We need the piece that guides eight wires onto their cutting forks in a network jack. Datum: top of the board, jack's centreline, y back from the jack's face; mm.

- Forks 2.8 wide (along y), 0.5 thick and 9.3 high, whose arms narrow above z 3.5 to 2.2 across at the tip, stand on the board at x ±5.7, y 15.8 and 27.4, and at x ±4.75, y 18.2 and 25.0.
- The housing's tray is 16.8 wide outside and 14.4 inside. Its top is at z 3.5, from y 12.3 to 31. Its walls have slots at y 26.6 to 29.4, z 0.05 to 2.25. Its floor is at z -4.75 at the rear, and the board ends at y 29.6. Windows ahead of it span x 6.0 to 7.3, z 4.7 to 8.7, back from y 9.0. The housing's flange there is 16.8 wide, rises to z 13.4 and ends at y 12.3.
- A cap rests at z 10.9. Its skirts are 15.0 apart inside, with barbs 14.1 apart at y 21.6, z 8.5.

Wires have 0.9 to 1.2 insulation. A 110 tool strikes with 130 N; a 2.5 wide tie pulls the cable's 50 N. V-0. 1,000,000 a year.

The wires come down from above, so the towers point up and the mould opens along them, with slides for pips and hooks. PC V0 takes blows well.

Each wire slot is 0.75 wide at its floor and opens to 1.6 at the top, between tapered fingers that split the pair. Inside it widens to 1.1, so only a 0.5 lip at each end grips insulation of up to 1.1; at 1.2 the inside squeezes it too, by 0.1. An anvil ledge outside each pair stands over the tray's wall; 130 N on 4.3 x 0.5 is 60 MPa, near yield, to be tested.

The fork pockets open below and taper, which wedges each fork at its waist and leaves its arms free. Feet beside them keep the board down.

Tabs in the windows hold the front, and two hooks in the wall slots take the cable's pull. The tie goes round a T-shaped anchor behind the deck, with a 3.0 space for it. Round pips between the towers hold the cap's barbs.

CAD program (CadQuery, mm):

```python
"""Terminal block. z = 0 lies 6.8 under the top of the board; x and y are as in the brief."""

from math import radians, tan
import cadquery as cq

DRAFT = 0.5
WALL, MAIN_WALL, EDGE_R, PLAY = 1.0, 1.2, 0.25, 0.05
CLEAR = 0.2  # between two pieces; half of it a side where one is centred in the other
SIDES = (-1, 1)
FACE_H = 16.0
NOSE_Z = 4.0
NOSE_DRAFT = 0.1
TOP_Z = NOSE_Z + FACE_H + 2 * NOSE_DRAFT
WIDTH = 16.8
LENGTH = 31.0
SEAM_Y = 12.3
TRAY_X, TRAY_Z, TRAY_TOP = WIDTH / 2 - MAIN_WALL, 0.9, 10.3
LATCH_T = 1.3
LATCH_TOP = TRAY_Z + LATCH_T
CORE_R = 0.4
WINDOW_Y, WINDOW_Z, WINDOW_H, STRAP_X = 9.0, 11.5, 4.0, 7.3
WINDOW_X, WINDOW_CORNER = 6.0, 0.7
TAB_Z, TAB_NOSE = WINDOW_Z + CLEAR, 0.2  # the tabs are too short to flex and have no barb
HOOK_Y, HOOK_L, HOOK_H, HOOK_BARB, CREST_L = 29.2, 2.6, 1.9, 0.55, 0.4
DECK_Z, TOWER_TOP, TOWER_XS, TOWER_R = 11.4, 17.7, (3.4, 7.5), 0.4
ROW_Y, PAIR_PITCH, SLOT_PITCH, PAIR_L = 21.6, 9.2, 2.4, 6.2
PAIR_YS = [ROW_Y + side * PAIR_PITCH / 2 for side in SIDES]
SLOT_YS = [y + side * SLOT_PITCH / 2 for y in PAIR_YS for side in SIDES]
SLOT_W, SLOT_Z, MOUTH_W, MOUTH_H = 0.75, 13.3, 1.6, 1.1
RELIEF_W, LIP_L = 1.1, 0.5
ANVIL_X, ANVIL_L, ANVIL_SLOPE = 8.0, 4.3, 1.5
WEB_XS, PIP_D, PIP_X, PIP_Z = (5.4, 6.55), 0.9, 7.4, 15.9
FOOT_X, FOOT_W, FOOT_L, FOOT_Z, POCKET_W = 7.05, 2.9, 5.0, 6.95, 0.7
ANCHOR_W, ANCHOR_T, TIE_ROOM, ANCHOR_HEAD_W, ANCHOR_HEAD_L = 4.0, 1.6, 3.0, 6.4, 1.6  # for a 2.5 cable tie round the jacket
BOARD_Z = 5.8
BOARD_T = 1.0
BOARD_TOP = BOARD_Z + BOARD_T
IDC_W = 2.8
IDC_H = 9.3
IDC_INNER_X, IDC_OUTER_X = 4.75, 5.7
ROW_AT = list(zip((IDC_OUTER_X, IDC_INNER_X, IDC_INNER_X, IDC_OUTER_X), SLOT_YS))
ROWS = {-1: (8, 7, 6, 3), 1: (1, 2, 5, 4)}  # pins from the front
IDC_AT = {pin: (side * x, y) for side, pins in ROWS.items() for pin, (x, y) in zip(pins, ROW_AT)}


def fall(depth):
    """What the draft takes over that depth."""
    return depth * tan(radians(DRAFT))


def span(z, x0, x1, y0, y1):
    """A rectangle by its limits, at that height."""
    return cq.Workplane("XY", origin=((x0 + x1) / 2, (y0 + y1) / 2, z)).rect(abs(x1 - x0), abs(y1 - y0))


def idc_pockets():
    """Eight tapered pockets, open below, that wedge the forks at their waist and let their arms spread."""
    return (
        cq.Workplane("XY", origin=(0, 0, BOARD_TOP))
        .pushPoints(list(IDC_AT.values()))
        .rect(POCKET_W, IDC_W)
        .extrude(IDC_H + CLEAR + PLAY, taper=DRAFT)
    )


def slot_reliefs():
    """Each wire slot of a row is wider inside, so that mainly a lip at each end grips the insulation."""
    depth = TOWER_TOP - SLOT_Z
    length = TOWER_XS[1] - TOWER_XS[0] - 2 * LIP_L
    return (
        cq.Workplane("XY", origin=(sum(TOWER_XS) / 2, 0, TOWER_TOP))
        .pushPoints([(0, y) for y in SLOT_YS])
        .rect(length + 2 * fall(depth), RELIEF_W + 2 * fall(depth))
        .extrude(-depth, taper=DRAFT)
    )


# Two towers and the web between them
tower_h = TOWER_TOP - DECK_Z
row = (
    span(DECK_Z, *TOWER_XS, SEAM_Y + WALL / 2, PAIR_YS[0] + PAIR_L / 2)
    .extrude(tower_h, taper=DRAFT)
    .union(
        span(DECK_Z, *TOWER_XS, PAIR_YS[1] - PAIR_L / 2, PAIR_YS[1] + PAIR_L / 2)
        .extrude(tower_h, taper=DRAFT)
    )
    .faces(">Z").edges("|Y").fillet(TOWER_R)
)
row = row.union(span(DECK_Z, *WEB_XS, *PAIR_YS).extrude(tower_h, taper=DRAFT))

# Round-nosed pip for the cap
nose_r = PIP_D / 2 - PLAY
pip = (
    cq.Workplane("XY", origin=(0, ROW_Y, PIP_Z))
    .moveTo(WEB_XS[1] - EDGE_R, 0)
    .lineTo(PIP_X, 0)
    .lineTo(PIP_X, PLAY)
    .threePointArc(
        (PIP_X - nose_r + nose_r * 0.5 ** 0.5, PLAY + nose_r * 0.5 ** 0.5),
        (PIP_X - nose_r, PIP_D / 2),
    )
    .lineTo(WEB_XS[1] - EDGE_R, PIP_D / 2)
    .close()
    .revolve(360, (0, 0, 0), (1, 0, 0))
)
row = row.union(pip)

# Anvils, on which the punch-down tool trims the wires
front_anvil = (
    span(DECK_Z, ANVIL_X - WALL, ANVIL_X, PAIR_YS[0] - ANVIL_L / 2, PAIR_YS[0] + ANVIL_L / 2)
    .extrude(SLOT_Z - DECK_Z)
    .edges("|X and >Z").fillet(EDGE_R)
)
front, rear = PAIR_YS[1] - ANVIL_L / 2, PAIR_YS[1] + PAIR_L / 2
rear_anvil = (
    cq.Workplane("YZ", origin=(ANVIL_X, 0, 0))
    .polyline([(front, DECK_Z), (rear + ANVIL_SLOPE, DECK_Z), (rear, SLOT_Z), (front, SLOT_Z)])
    .close()
    .extrude(-WALL)
    .edges("|X and >Z").fillet(EDGE_R)
)
row = row.union(front_anvil).union(rear_anvil)

# Wire slots for a 110 punch-down tool, with pointed fingers
throat = SLOT_W / 2 + fall(TOWER_TOP - MOUTH_H - SLOT_Z)
half = [(SLOT_W / 2, SLOT_Z), (throat, TOWER_TOP - MOUTH_H), (MOUTH_W / 2, TOWER_TOP)]
for y in SLOT_YS:
    row = row.cut(
        cq.Workplane("YZ", origin=(0, y, 0))
        .polyline(half + [(-u, z) for u, z in reversed(half)])
        .close()
        .extrude(WIDTH / 2)
    )
row = row.cut(slot_reliefs())

# Tab for the housing's side window
inner, outer, tip, root = WINDOW_X + CLEAR / 2, STRAP_X - CLEAR / 2, WINDOW_Y + CLEAR, SEAM_Y + WALL / 2
tab = (
    cq.Workplane("XY", origin=(0, 0, TAB_Z))
    .polyline([
        (inner, root),
        (inner, tip + WINDOW_CORNER),
        (inner + WINDOW_CORNER, tip),
        (outer - TAB_NOSE, tip),
        (outer, tip + TAB_NOSE),
        (outer, root),
    ])
    .close()
    .extrude(WINDOW_H - 2 * CLEAR)
)
row = row.union(tab)

# A foot at each fork keeps the board on its ledges. The first is open outward; the last bears the hook for the tray's wall
for x, y in ROW_AT:
    foot_end = FOOT_X if y == SLOT_YS[-1] else IDC_INNER_X + FOOT_W / 2
    row = row.union(
        span(TRAY_TOP, x - FOOT_W / 2, foot_end, y - FOOT_L / 2, y + FOOT_L / 2)
        .extrude(FOOT_Z - TRAY_TOP, taper=DRAFT)
    )
row = row.cut(
    span(BOARD_TOP, IDC_OUTER_X, FOOT_X, SLOT_YS[0] - IDC_W / 2, SLOT_YS[0] + IDC_W / 2)
    .extrude(TRAY_TOP - BOARD_TOP, taper=DRAFT)
)
root = FOOT_X - PLAY
hook = (
    cq.Workplane("XY", origin=(0, 0, FOOT_Z))
    .polyline([
        (root, HOOK_Y - HOOK_L),
        (TRAY_X + HOOK_BARB, HOOK_Y - CREST_L),
        (TRAY_X + HOOK_BARB, HOOK_Y),
        (root, HOOK_Y),
    ])
    .close()
    .extrude(HOOK_H)
)
row = row.union(hook)

# Front wall, flush with the housing's flange
block = (
    span(DECK_Z, -WIDTH / 2, WIDTH / 2, SEAM_Y, SEAM_Y + MAIN_WALL)
    .extrude(TOP_Z - DECK_Z, taper=DRAFT)
    .faces(">Z").edges("|Y").fillet(EDGE_R)
)

# Deck, which lies on the tray's walls and is the floor of the cable channel
block = block.union(span(DECK_Z, -WIDTH / 2, WIDTH / 2, SEAM_Y, LENGTH).extrude(TRAY_TOP - DECK_Z))

# Skirt that shuts the tray behind the board
block = block.union(
    span(TRAY_TOP, -TRAY_X + CLEAR / 2, TRAY_X - CLEAR / 2, LENGTH - MAIN_WALL, LENGTH)
    .extrude(LATCH_TOP + CLEAR / 2 - TRAY_TOP, taper=DRAFT)
)

# Anchor, to which the cable's jacket is tied
anchor = (
    span(DECK_Z, -ANCHOR_W / 2, ANCHOR_W / 2, LENGTH - WALL, LENGTH + TIE_ROOM)
    .extrude(-ANCHOR_T)
    .union(
        span(DECK_Z, -ANCHOR_HEAD_W / 2, ANCHOR_HEAD_W / 2, LENGTH + TIE_ROOM, LENGTH + TIE_ROOM + ANCHOR_HEAD_L)
        .extrude(-ANCHOR_T)
    )
    .edges("|Z").filter(lambda e: e.Center().y > LENGTH).fillet(CORE_R)
)
block = block.union(anchor)

block = block.union(row).union(row.mirror("YZ"))
block = block.cut(idc_pockets())

result = block
```
